A cart follows a thin line in its operator's hand. The line leaves through a guide at the tip of a swinging arm; this part holds the guide. Datum: the arm's pivot axis and underside, x outward, z up, mm.
- Arm: 24 wide, 4 thick, ends at x 148, with M3 threads at (138, ±7) reached from below.
- Ceramic eye, Ø6 x 8, bonded with its mouth at x 156 and its axis at z -5.
- Line Ø0.6 comes from the arm's middle, above the arm, and dips through a window that ends at x 122.
- Rubber buffer, Ø12, bonded round the eye's mouth.
- Room: a fixed rod from z 8.5 up, a fixed shelf from z -18 down.
- Line pull 3 N, up to 40 N in a snatch.
- 200 a year; indoor use.

At 200 a year, a small block with a channel, a round seat and two recesses doesn't justify a mould. Sintered PA12 gives all of them in one piece and easily bears 40 N.

The block runs from x 126 to 156. Its last 8 mm rise past the arm's end face, so the nose locates there lengthwise and square. Sideways the screws place it, to within the 0.2 mm of play in their 3.4 mm holes, which the line's channel easily allows. It spans z -11 to 4, well clear of rod and shelf.

A channel 4 mm wide leads the line from the window to the eye without touching plastic. The eye's hole is 0.36 mm over size, for adhesive and the rough printed surface.

Two M3 screws enter from below. Their heads sit in 5 mm recesses over a 6 mm web, so nothing hangs down. The corners have a 5 mm radius, which leaves a flat front of 14 x 15 mm to back the whole buffer.

The part in OpenSCAD (millimetres):

```openscad
// Arm nose. Screwed under the arm's tip and located on its end; it holds the eye below the wear rod. Drawn in the arm's frame.

$fn = 96;
eps = 0.01;

BOND = 0.18;
ARM_Z = 180;
ARM_T = 4;
ARM_L = 148;
ARM_W = 24;
EYE_Z = 175;
EYE_D = 6;
EYE_L = 8;
EYE_BORE = 2;
TIP_L = 22;
TIP_SCREW = [138, 7];
TIP_WEB = 6;
BUFFER_R = 6;
EYE_OUT = ARM_L + EYE_L;
CLEAR = 3.4;        // M3
BUTTON_HEAD = 5.7;  // M3
TIP_HOLES = [for (s = [-1, 1]) [TIP_SCREW[0], s * TIP_SCREW[1]]];

eye = EYE_Z - ARM_Z;
low = eye - BUFFER_R;

module outline() {
    r = ARM_W / 2 - BUFFER_R - 1;
    offset(r = r) offset(delta = -r)
        translate([ARM_L - TIP_L, -ARM_W / 2])
            square([EYE_OUT - ARM_L + TIP_L, ARM_W]);
}

module screw_hole() {
    translate([0, 0, -eps])
        cylinder(d = CLEAR, h = -low + 2 * eps);
    translate([0, 0, -eps])
        cylinder(r = BUTTON_HEAD / 2 + 0.4, h = -low - TIP_WEB + eps);
}

difference() {
    translate([0, 0, low])
        linear_extrude(ARM_T - low) outline();

    // arm
    translate([0, -ARM_W, 0])
        cube([ARM_L, 2 * ARM_W, ARM_T + eps]);

    // slot behind the eye
    translate([0, -EYE_BORE, eye - EYE_BORE])
        cube([ARM_L, 2 * EYE_BORE, EYE_BORE - eye + eps]);

    // eye
    translate([ARM_L - eps, 0, eye])
        rotate([0, 90, 0])
            cylinder(r = EYE_D / 2 + BOND, h = EYE_L + 2 * eps);

    // tip screws, heads from below
    for (p = TIP_HOLES)
        translate([p[0], p[1], low]) screw_hole();
}
```
